- Job: keep six motor terminals (230/400 V) apart from each other and from their earthed box.
- Datum: centre of the terminals, 5 mm out from two post tops; x along the motor, y up, z outward.
- Posts: M4 threads at (-8, 20.5) and (8, -20.5). Their screws are earthed; heads 8 mm wide, 3.1 high, on 0.5 mm washers.
- Terminals: M4 x 16 hexagon bolts from behind, 7 mm across flats, heads 2.8 high, three columns by two rows at 16.5 mm. Each takes a 3.2 mm nut, 0.8 mm link, lugs, 0.5 mm washer and second nut. Links, 8.5 wide, lie along y or x.
- The fitter tightens nuts from the front only.
- Keep clear: motor wall at z = -10; lead window, x = -34 to -24; 12 mm earth seat at (16.5, 21.5); box walls at x = 27.6 and y = ±30.6; cable plugs down to y = 28.5, spanning x = -31 to -15 and 0 to 20.
- The winding nearby may reach 130 °C.
- 20,000 yearly.

Live bolts and earthed screws share this small board, so its shape is mostly about distance. Glass-filled PBT insulates and stays stiff near the warm winding; the V0 grade resists burning. Every recess opens to the front or back, so the mould needs no slides.

- **Deck, 47 x 31 x 3 mm:** it ends 0.5 mm short of the lead window and level with the earth seat's edge. The basic terminal stack uses 10.7 mm of each 16 mm bolt, leaving 5.3 for lugs and a second link.
- **Hexagon pockets, 7.1 mm across flats:** they stop the bolts turning. At 4 mm deep they also shroud the heads, which stay 7 mm from the motor wall.
- **Screw wells, 5 mm deep:** the screw heads end 1.4 mm below the deck's face. On the deck they would stand level with the links. The upper well ends 1.2 mm below the cable plugs.
- **Two barriers, 2.5 mm high:** they lengthen the surface path between columns, and links laid along x still pass 0.7 mm above them.

The part in FreeCAD (millimetres):

```python
"""Terminal board."""

import math

import FreeCAD as App
import Part
from FreeCAD import Vector

CLEAR = {3: 3.4, 4: 4.5, 6: 6.6, 8: 9}  # ISO 273
BOARD = (47, 31)
BOARD_T = 3
BARRIER_H = 2.5  # the links pass over it for star
WELL_D, WELL_WALL, WELL_DEPTH = 9.8, 2, 5  # sinks the earthed screw heads away from the live lugs
BOARD_SCREWS, STUD_PITCH = [(-8, 20.5), (8, -20.5)], 16.5
HEXAGON = {4: (7, 3.2), 6: (10, 5.2)}  # ISO 4032: across flats, high


def narrowing(z0, z1, angle):
    """How far a drafted wall moves inwards from z0 to z1."""
    return abs(z1 - z0) * math.tan(math.radians(angle))


def disc(d, z0, z1, at=((0, 0),), angle=0):
    """Round bosses or holes from z0 to z1."""
    height, direction = abs(z1 - z0), Vector(0, 0, z1 - z0)
    if not angle:
        return [Part.makeCylinder(d / 2, height, Vector(x, y, z0), direction) for x, y in at]
    end = d / 2 - narrowing(z0, z1, angle)
    return [Part.makeCone(d / 2, end, height, Vector(x, y, z0), direction) for x, y in at]


def rounded_rectangle(x, y, z, width, length, radius):
    """Wire of a rectangle with round corners, centred on x, y."""
    dx, dy = width / 2 - radius, length / 2 - radius
    corners = [(dx, dy), (-dx, dy), (-dx, -dy), (dx, -dy)]
    arcs = [
        Part.makeCircle(radius, Vector(x + cx, y + cy, z), Vector(0, 0, 1), 90 * i, 90 * (i + 1))
        for i, (cx, cy) in enumerate(corners)
    ]
    edges = []
    for i, arc in enumerate(arcs):
        following = arcs[(i + 1) % 4]
        start = arc.valueAt(arc.LastParameter)
        end = following.valueAt(following.FirstParameter)
        edges += [arc, Part.makeLine(start, end)]
    return Part.Wire(edges)


def block(size, radius, z0, z1, at=((0, 0),), angle=0):
    """Pads or pockets with round corners from z0 to z1."""
    inset = narrowing(z0, z1, angle)
    width, length = size
    return [
        Part.makeLoft(
            [
                rounded_rectangle(x, y, z0, width, length, radius),
                rounded_rectangle(x, y, z1, width - 2 * inset, length - 2 * inset, radius - inset),
            ],
            True,
            True,
        )
        for x, y in at
    ]


def hexagon(x, y, z, apothem):
    """Wire of a hexagon with a corner on +x."""
    r = apothem / math.cos(math.radians(30))
    points = [
        Vector(x + r * math.cos(math.radians(60 * i)), y + r * math.sin(math.radians(60 * i)), z)
        for i in range(6)
    ]
    return Part.makePolygon(points + points[:1])


STUDS = [(column * STUD_PITCH, row * STUD_PITCH / 2) for row in (1, -1) for column in (-1, 0, 1)]

well = WELL_D + 2 * WELL_WALL
board = block(BOARD, 3, 0, BOARD_T, angle=2)[0]
bodies = block((well, well + 8), well / 2 - 0.5, 0, BOARD_T, [(x, 0.8 * y) for x, y in BOARD_SCREWS], 2)
bodies += disc(well - 0.4, 0, -WELL_DEPTH, BOARD_SCREWS, 1)
board = board.multiFuse(bodies).removeSplitter()
board = board.cut(disc(WELL_D, BOARD_T, BOARD_T - WELL_DEPTH, BOARD_SCREWS, 2))

bodies = block((1.8, 28), 0.6, BOARD_T, BOARD_T + BARRIER_H, [(side * STUD_PITCH / 2, 0) for side in (1, -1)], 1)
bodies += disc(12, 0, -4, STUDS, 2)
board = board.multiFuse(bodies).removeSplitter()

apothem = HEXAGON[4][0] / 2 + 0.05
heads = [
    Part.makeLoft(
        [hexagon(x, y, -4, apothem + narrowing(0, -4, 1)), hexagon(x, y, 0, apothem)],
        True,
        True,
    )
    for x, y in STUDS
]
board = board.cut(heads)
board = board.cut(disc(4.3, 0, BOARD_T, STUDS))
board = board.cut(disc(CLEAR[4], -WELL_DEPTH, 0, BOARD_SCREWS))

result = board.removeSplitter()
Part.show(result)
```
